- Seat between a welded frame and a precise linear module; four stand in a row.
- Below: a 50 mm square tube with 4 mm corner radii, running front to rear. The pad is welded to its top.
- Above: the module's underside, 13.5 mm over the tube. Shims of 0.05 to 3 mm, nominally 1.5, go between.
- Two shims, 40 mm wide, cover 53 to 105 mm and 125 to 177 mm from the machine's front face.
- Two M6 bolts come down on the tube's centre line, at 91 and 139 mm. They reach 8 to 11 mm below the pad's top, depending on the shims.
- Load: up to 250 N down, plus the bolts' pull.
- 400 a year.

Nominal shims leave 12 mm between tube and module, so the pad is 12 mm S235 plate. It is cut by laser and tapped M6 right through. That thickness suits the bolts too: the longest reach is 11 mm, so they never touch the tube, and the shortest still engages 8 mm, more than one diameter.

The tube's top is flat for only 50 - 2 x 4 = 42 mm. A 40 mm wide pad stays on that flat, supports the full width of the shims and leaves an edge for the weld.

It is 140 mm long, from 52 to 192 mm, and so lies under both shims. The bolt holes are 48 mm apart and sit 7 mm forward of the pad's middle. The top isn't machined, because the shims take up the frame's error.

The part in build123d (millimetres):

```python
"""Module pad, from the middle of its underside; y points to the rear, and y = 0 lies 122 mm behind the machine's front face."""

from build123d import *

UP = (0, 0, 1)
BOTH, CUT, ORIGIN = (-1, 1), Mode.SUBTRACT, [(0, 0, 0)]
PAD_T = 12
MODULE_PAD = (40, 140)
MODULE_PAD_Y = 122
MODULE_Y = 115
HOLD_DOWN_Y = 24


def at(points, way=UP):
    """Places on a face that looks this way."""
    return [Plane(origin=p, z_dir=way).location for p in points]


def on_z(z, points=((0, 0),), way=UP):
    return at([(x, y, z) for x, y in points], way)


def outline(corners, plane=Plane.XY):
    """A sketch through corners (x, y) or (x, y, radius)."""
    with BuildSketch(plane) as sketch:
        Polygon(*[c[:2] for c in corners], align=None)
        for x, y, *radius in corners:
            if radius and radius[0]:
                fillet(sketch.vertices().sort_by_distance((x, y, 0))[0], radius[0])
    return sketch.sketch


def oblong(x0, x1, y0, y1, r=0):
    return [(x0, y0, r), (x1, y0, r), (x1, y1, r), (x0, y1, r)]


def centred(w, h, r=0, x=0, y=0):
    return oblong(x - w / 2, x + w / 2, y - h / 2, y + h / 2, r)


def prism(corners, start, end, plane=Plane.XY, mode=Mode.ADD):
    extrude(outline(corners, plane.offset(start)), amount=end - start, dir=plane.z_dir, mode=mode)


def round_bar(d, start, end, places=ORIGIN, mode=Mode.ADD):
    with Locations(*places), Locations((0, 0, (start + end) / 2)):
        Cylinder(d / 2, abs(end - start), mode=mode)


def drilled(places, d, depth):
    round_bar(d, -depth, 0, places, CUT)


with BuildPart() as pad:
    prism(centred(*MODULE_PAD, 3), 0, PAD_T)
    drilled(on_z(PAD_T, [(0, MODULE_Y - MODULE_PAD_Y + s * HOLD_DOWN_Y) for s in BOTH]), 6, PAD_T)

result = pad.part
```
